We need the visible border of a wall cabinet's front, 12,000 a year, for public corridors. It frames a locked door and carries it.

Datum: the centre. It covers a box 508 wide and 889 high, and lies on its edges. The door is 252 × 754 × 2 mm with 5.5 mm corners, is centred, and must lie flush with a gap too small to pry in. The recess frames, two hinge leaves, and the rests and hooks that hang the front on the box are spot welded behind the border. A name tag is riveted on at Y 412.5, with 2 mm rivets 78.5 apart. No other fixing may show. The complete front weighs about 10 kg and is lifted off by hand for service. Our largest blanking press gives 400 t.

A flat sheet is enough, because the welded frames stiffen it from behind. I take DC01 steel, 2 mm thick like the door, so that both faces are flush when their backs are in line. It welds well and is powder coated after welding.

The outline matches the box at 508 × 889 mm. The opening is 255 × 757 with 7 mm corners, which keeps the gap at 1.5 mm all round, corners included. The border is 126.5 mm wide at the sides and 66 above and below.

Outline, opening and rivet holes are cut in one stroke, so the gap does not depend on a second set-up. The cut is about 4,800 mm long: × 2 mm × 300 MPa = 2.9 MN, or 295 t, within the press. The only holes are two of 2.1 mm for the tag.

The die leaves square edges, with a burr on one side that can cut the hands that lift the front, or a passer-by; powder coat does not cover it. So the outline and the opening are deburred and rounded to 0.5 mm on both faces, ahead of welding, while the sheet is still flat. The middle 1 mm of each edge stays straight, and there the gap to the door is still 1.5 mm.

The part in build123d (millimetres):

```python
"""Trim."""

from build123d import *

WIDTH, HEIGHT = 508, 889
MID_Z = HEIGHT / 2
FRONT_THICK = 2
DOOR_WIDTH = 252
DOOR_HEIGHT = 754
DOOR_CORNER = 5.5
DOOR_GAP = 1.5
TAG_Z = 857
TAG_RIVET_PITCH = 78.5
TAG_RIVET_HOLE = 2.1
EDGE_ROUND = 0.5

with BuildPart() as part:
    with BuildSketch():
        RectangleRounded(WIDTH, HEIGHT, 1)
        RectangleRounded(DOOR_WIDTH + 2 * DOOR_GAP, DOOR_HEIGHT + 2 * DOOR_GAP, DOOR_CORNER + DOOR_GAP, mode=Mode.SUBTRACT)
        with Locations((0, TAG_Z - MID_Z)), GridLocations(TAG_RIVET_PITCH, 0, 2, 1):
            Circle(TAG_RIVET_HOLE / 2, mode=Mode.SUBTRACT)
    extrude(amount=FRONT_THICK)
    # Outline and opening are deburred and rounded on both faces; the rivet holes, whose edges are full circles, are left out
    fillet([edge for k in (0, -1) for edge in part.edges().group_by(Axis.Z)[k] if not edge.is_closed], EDGE_ROUND)

result = part.part
```
